A palm-sized toy quadcopter of 15 g needs the underside of its body. Heights are from the table, origin under the middle, mm.

- Stand on the table and survive 1.5 m falls without the cell taking the landing.
- Carry a pouch cell 15 x 20 x 7, centred, upper face at z 9.1 under a foam pad.
- Steady four 6 mm motor cans at (±18, ±18), lower ends at z 4.6. Two 0.5 leads leave each end and must reach the circuit board above, on the side toward the middle, as the body closes.
- Meet the upper shell and support the board, both at z 11.2. Screws 1.4 x 5, heads 2.7 x 1.15, go up at (±11.5, ±11.5), tips at z 14.9.
- Give each guard's hook a catch: 2.0 wide, inner face 4.75 outward of the motor's axis, barb top at z 8.2, reaching in to 3.95.
- Let out light from lamps under the board at (±6.7, ±11.2).
- 200,000 a year.

The landing decides the shape. Four hollow legs reach the table while the tray's underside stays at z 1.2, so a flat fall goes into the legs and not the cell. It is moulded in ABS, parted at z 11.2, with walls of about 0.9 mm.

The tray is 15.8 x 20.8 mm inside, 0.4 mm clear of the cell on each side, and its mouth opens another 0.4 mm to guide the cell in. Four windows in the floor save weight.

In each leg a 6.1 mm cup surrounds the can, with a ledge at z 4.4. The 0.2 mm left under the motor lets the shells close first. Beside the cup a funnel flares at 6° and gathers the two leads as the shell comes down.

Screw heads sit in pockets with 1.3 mm of plastic above them, which clamps the board. A flange outside each leg gives the hook 0.7 mm of overlap. Slots 3 x 1 mm in the rim pass the lamps' light.

The model, in FreeCAD:

```python
"""Lower shell."""

import math
import FreeCAD as App
import Part
from FreeCAD import Vector

DRAFT = 1
ROTOR_PITCH = 36
ARM = ROTOR_PITCH / math.sqrt(2)
WALL = 0.9
SEAM = 11.2
BELLY = 8.3
HULL = [(SEAM, 12.2, 18, 3.5, 0), (9.4, 12, 18, 3.3, 0), (BELLY, 11.6, 18, 2.9, 0)]
HULL_ROOM = [(SEAM + 0.5, 11.3, 18, 2.6, 0), (10.2, 11.2, 18, 2.5, 0), (BELLY + WALL, 11, 18, 2.3, 0)]
POD_R = 4.3
POD_TOP = 17.5
LEG_R, FOOT_R = 3.9, 3.45
DUCT_AT, DUCT_R, DUCT_FOOT, DUCT_FLARE = 3.1, 0.95, 2.4, 6  # funnel beside the can that gathers the motor's leads as the shells close
TRAY_W, TRAY_L, TRAY_R, TRAY_Z = 17.6, 22.6, 2, 1.2
TRAY_LEAD_IN = 0.4
TRAY_WINDOW, TRAY_WINDOW_PITCH = (4.4, 6.4), (7, 9)
LAMP_PITCH, LAMP_TURN, LAMP_WINDOW = (13.4, 22.4), 19, (3, 1)  # a lamp at the root of each arm shines ahead or astern through a slot in the seam
SCREW_PITCH = 23  # four screws from below
SCREW_ARM = SCREW_PITCH / math.sqrt(2)
SCREW_D = 1.4
SCREW_HEAD_D = 2.7
SCREW_SEAT = 9.9
BOSS_D = 3.2
BRIDGE_L = 4.6
BRIDGE_TOP = 10.5
HOOK_W = 2.2
FLANGE_R = 4.65  # the barb catches 0.7 deep under it
MOTOR_D = 6
MOTOR_L = 12
MOTOR_Z = POD_TOP - WALL - MOTOR_L
CELL_Z = TRAY_Z + WALL
Z_AXIS = Vector(0, 0, 1)


def outline(bends):
    """A closed wire through sharp corners (one point) and arcs (three points), joined by straight lines."""
    edges = []
    for bend, following in zip(bends, bends[1:] + bends[:1]):
        if len(bend) == 3:
            edges.append(Part.Arc(*bend).toShape())
        edges.append(Part.LineSegment(bend[-1], following[0]).toShape())
    return Part.Wire(edges)


def turned(*profile):
    """A solid of revolution about Z, from (radius, height) corners; a third number rounds that corner."""
    points = [Vector(corner[0], 0, corner[1]) for corner in profile]
    bends = []
    for corner, before, point, after in zip(profile, points[-1:] + points[:-1], points, points[1:] + points[:1]):
        if len(corner) == 3:
            radius = corner[2]
            back, on = (before - point).normalize(), (after - point).normalize()
            half = back.getAngle(on) / 2
            reach = radius / math.tan(half)
            middle = point + (back + on).normalize() * (radius / math.sin(half) - radius)
            bends.append((point + back * reach, middle, point + on * reach))
        else:
            bends.append((point,))
    return Part.Face(outline(bends)).revolve(Vector(0, 0, 0), Z_AXIS, 360)


def peg(d, tip, root, draft=DRAFT):
    """A round boss or core pin, d across at its tip and drafted wider toward its root."""
    height = abs(root - tip)
    return Part.makeCone(d / 2, d / 2 + height * math.tan(math.radians(draft)), height, Vector(0, 0, tip), Vector(0, 0, root - tip))


def rectangle(length, width, radius, z):
    """A centred rectangle, with rounded corners if it has a radius."""
    bends = []
    for k, (i, j) in enumerate(((1, 1), (-1, 1), (-1, -1), (1, -1))):
        centre = Vector(i * (length / 2 - radius), j * (width / 2 - radius), z)
        if radius:
            angles = [math.radians(90 * k + a) for a in (0, 45, 90)]
            bends.append(tuple(centre + Vector(radius * math.cos(a), radius * math.sin(a), 0) for a in angles))
        else:
            bends.append((centre,))
    return outline(bends)


def slab(length, width, radius, tip, root, draft=DRAFT):
    """A rounded block, of that size at its tip and drafted wider toward its root."""
    sections = []
    for z, more in ((tip, 0), (root, abs(root - tip) * math.tan(math.radians(draft)))):
        sections.append(rectangle(length + 2 * more, width + 2 * more, radius + more if radius else 0, z))
    return Part.makeLoft(sections, True, True)


def round_bottom(solid, radius):
    """The solid with the edges of its lowest face rounded."""
    bottom = min(solid.Faces, key=lambda face: face.CenterOfMass.z)
    return solid.makeFillet(radius, bottom.Edges)


def smooth_curve(points):
    """A smooth closed curve."""
    curve = Part.BSplineCurve()
    curve.interpolate(Points=points, PeriodicFlag=True, Parameters=[float(i) for i in range(len(points) + 1)])
    return Part.Wire([curve.toShape()])


def star_arcs(waist, centre, tip):
    """One side and one arm tip of the X, as tangent arcs of three points each."""
    turn = 2 * math.atan((waist - centre - tip) / centre)
    x, y, far = centre + tip * math.cos(turn), centre + tip * math.sin(turn), centre + tip * math.sqrt(0.5)
    return ((x, -y), (waist, 0), (x, y)), ((x, y), (far, far), (y, x))


def along(arc, t):
    """The point at a fraction t of an arc."""
    return arc.value(arc.FirstParameter + t * (arc.LastParameter - arc.FirstParameter))


def star(z, waist, centre, tip, ahead):
    """One contour of the body."""
    side, end = (Part.Arc(*(Vector(x, y, 0) for x, y in arc)) for arc in star_arcs(waist, centre, tip))
    quarter = [along(side, t) for t in (0, 0.08, 0.2, 0.35, 0.5, 0.65, 0.8, 0.92)] + [along(end, t) for t in (0, 0.25, 0.5, 0.75)]
    points = [App.Rotation(Z_AXIS, 90 * k).multVec(point) + Vector(0, -ahead, z) for k in range(4) for point in quarter]
    return smooth_curve(points[10:] + points[:10])


def faired(rows, steps=3):
    """More rows between the given ones, on curves that never overshoot them."""
    rates = [[b - a for a, b in zip(low, high)] for low, high in zip(rows, rows[1:])]
    inner = [[2 * p * q / (p + q) if p * q > 0 else 0 for p, q in zip(a, b)] for a, b in zip(rates, rates[1:])]
    slopes = [[(3 * r - s) / 2 for r, s in zip(rates[0], inner[0])], *inner, [(3 * r - s) / 2 for r, s in zip(rates[-1], inner[-1])]]
    blend = lambda t, a, b, p, q: (1 - t) ** 2 * ((1 + 2 * t) * a + t * p) + t * t * ((3 - 2 * t) * b + (t - 1) * q)
    return [[blend(i / steps, *column) for column in zip(rows[k], rows[k + 1], slopes[k], slopes[k + 1])]
            for k in range(len(rates)) for i in range(steps)] + [rows[-1]]


def star_body(rows):
    """The X, lofted through its contours."""
    return Part.makeLoft([star(*row) for row in faired(rows)], True, False, False, 8)


def on_arms(radius):
    """A place on each arm, with +x pointing outward."""
    return [App.Placement(Vector(0, 0, 0), App.Rotation(Z_AXIS, 45 + 90 * k)) * App.Placement(Vector(radius, 0, 0), App.Rotation())
            for k in range(4)]


def copies(shape, places):
    """A copy of the shape at each place."""
    return [shape.transformed(place.toMatrix()) for place in places]


def duct(wall=0.0):
    """The funnel for a motor's leads, from the motor's axis toward the body; with a wall, its outside."""
    radius, top = DUCT_R + wall, BELLY + 0.3 if wall else SEAM + 1
    near, far = 0.8 - DUCT_AT, -DUCT_AT
    sections = []
    for z in (DUCT_FOOT - wall, top):
        r = radius + (z - DUCT_FOOT) * math.tan(math.radians(DUCT_FLARE))
        sections.append(outline([
            (Vector(near, -r, z), Vector(near + r, 0, z), Vector(near, r, z)),
            (Vector(far, r, z), Vector(far - r, 0, z), Vector(far, -r, z)),
        ]))
    return round_bottom(Part.makeLoft(sections, True, True), 0.3 + wall)


def lamp_place(side, end):
    """Turned with the board's edge, so that +y points out of the body."""
    return App.Placement(Vector(side * LAMP_PITCH[0] / 2, end * LAMP_PITCH[1] / 2, 0),
                         App.Rotation(Z_AXIS, 90 - 90 * end + side * end * LAMP_TURN))


def lamp_windows():
    width, height = LAMP_WINDOW
    window = slab(width, 2.4, 0, SEAM - height, SEAM + 1, 3).translated(Vector(0, 1.8, 0))
    return copies(window, [lamp_place(side, end) for side in (-1, 1) for end in (-1, 1)])


seat, ledge = MOTOR_D / 2 + 0.05, MOTOR_Z - 0.2  # the cup steadies the can's lower end, and lets the shells close first
tray = (TRAY_W - 2 * WALL, TRAY_L - 2 * WALL, TRAY_R - WALL)

room = star_body(HULL_ROOM)
room = room.cut(copies(slab(BRIDGE_L, 2 * POD_R, 0, BRIDGE_TOP, BELLY), on_arms(SCREW_ARM)))
room = room.cut(copies(peg(BOSS_D, SEAM, BELLY), on_arms(SCREW_ARM)))

tray_room = round_bottom(slab(*tray, CELL_Z, BRIDGE_TOP, 0.7), WALL / 3)
tray_room = tray_room.fuse(slab(*tray, BELLY + WALL - 2 * TRAY_LEAD_IN, BELLY + WALL + 0.05, math.degrees(math.atan(0.5))))

shell = star_body(HULL)
shell = shell.fuse(round_bottom(slab(TRAY_W, TRAY_L, TRAY_R, TRAY_Z, BELLY + 0.3, 0.7), WALL))
shell = shell.cut(room)
shell = shell.cut(tray_room)

# Legs: a flange that the guard hooks under, the motor's cup, and the funnel for its leads, whose mouth is about half as wide as the arm
leg = turned((0, 0), (FOOT_R, 0, 0.7), (LEG_R - 0.04, MOTOR_Z - 0.6, 12), (LEG_R, BELLY), (POD_R - 0.05, BELLY), (POD_R, SEAM), (0, SEAM))
shell = shell.fuse(copies(leg, on_arms(ARM)))
shell = shell.fuse(copies(duct(WALL), on_arms(ARM)))
shell = shell.fuse(copies(slab(1, HOOK_W - 0.3, 0, BELLY, SEAM), on_arms(ARM + FLANGE_R - 0.5)))
shell = shell.removeSplitter()
cup = turned((0, WALL), (FOOT_R - WALL, WALL, 0.4), (seat - 0.45, ledge), (seat, ledge), (seat + 0.06, SEAM - 0.3), (seat + 0.3, SEAM), (0, SEAM))
shell = shell.cut(copies(cup, on_arms(ARM)))
shell = shell.cut(copies(duct(), on_arms(ARM)))

shell = shell.cut(copies(peg(SCREW_HEAD_D + 0.3, SCREW_SEAT, BELLY - 0.1), on_arms(SCREW_ARM)))
shell = shell.cut(copies(Part.makeCylinder(SCREW_D / 2 + 0.1, SEAM + 1), on_arms(SCREW_ARM)))

tray_window = Part.Face(rectangle(*TRAY_WINDOW, 1, TRAY_Z)).extrude(Vector(0, 0, WALL))
shell = shell.cut([tray_window.translated(Vector(i * TRAY_WINDOW_PITCH[0] / 2, j * TRAY_WINDOW_PITCH[1] / 2, 0))
                   for i in (-1, 1) for j in (-1, 1)])
shell = shell.cut(lamp_windows())

result = shell
Part.show(result)
```
